Job: carry the flight battery of a survey drone and let the crew shift it slightly to trim the balance. Sixty a year.

Take the pack's centre as x 0, y 0, with x aft. The pack is 145 long, 68 wide and weighs 1.75 kg; in a 3.4 g gust it presses with 58 N. Two hook-and-loop straps, 20 wide and 1.2 thick, go round pack and floor at x ±40.

The floor is glued on two rails, 2.4 wide, centred at y ±42.5. They belong to two pod sections that meet at x 9. A payload tray starts at x 101 at the same level.

A small three-pin socket for the payload, 12 long and 10 wide, must be glued on at x 73 to 85, centred on y -49. The crew plugs into it by hand.

I make the floor a flat PETG plate, 176 x 87.4 x 3 mm, printed lying so that bending runs along the layers. PETG is tougher than PLA under straps that are pulled tight every flight.

It reaches the rails' outer edges and ends 12 mm short of the payload tray. Being one piece, it also ties the two pod sections together across their seam.

The strap slots are 44 mm long for a 20 mm strap, so pack and straps slide together by about 20 mm. They lie at y ±35.5, close beside the pack.

Six windows of 42 x 18 mm save weight. Through them 50 mm of plate remains: 705 N mm over 75 mm³ gives about 9 MPa in the gust, which PETG bears easily.

An 18 mm ear on the left edge carries the socket outside the pack's width.

The model, in CadQuery:

```python
"""Battery floor. The pack's centre lies at x = BATTERY_X here, not at x = 0; x runs aft."""

import cadquery as cq

RAIL_Y = 42.5
RAIL_T = 2.4
FLOOR_T = 3
BATTERY_X = -225
BATTERY = (145, 68, 90)
STRAP_PITCH = 80
STRAP_SLOT = (44, 3)
BATTERY_FLOOR = (-312, -136)
PAYLOAD_SOCKET = (-152, -49)
SERVO_PLUG = (12, 10, 4, 7, 0.7)

start, end = BATTERY_FLOOR
x, y = PAYLOAD_SOCKET

floor = (
    cq.Workplane("XY", origin=((start + end) / 2, 0, 0))
    .box(end - start, 2 * RAIL_Y + RAIL_T, FLOOR_T, centered=(True, True, False))
    .edges("|Z")
    .fillet(4)
)

strap_slots = (
    cq.Workplane("XY", origin=(BATTERY_X, 0, 0))
    .rarray(STRAP_PITCH, BATTERY[1] + STRAP_SLOT[1], 2, 2)  # the straps can slide, to set the balance
    .slot2D(*STRAP_SLOT)
    .extrude(FLOOR_T)
)

windows = (
    cq.Workplane("XY", origin=(BATTERY_X, 0, 0))
    .rarray(52, 26, 3, 2)
    .box(42, 18, FLOOR_T, centered=(True, True, False))
    .edges("|Z")
    .fillet(5)
)

# ear for the payload's socket
ear = (
    cq.Workplane("XY", origin=(x + SERVO_PLUG[0] / 2, y + 2, 0))
    .box(SERVO_PLUG[0] + 6, SERVO_PLUG[1] + 8, FLOOR_T, centered=(True, True, False))
    .edges("|Z")
    .fillet(2)
)

result = floor.cut(strap_slots).cut(windows).union(ear)
```
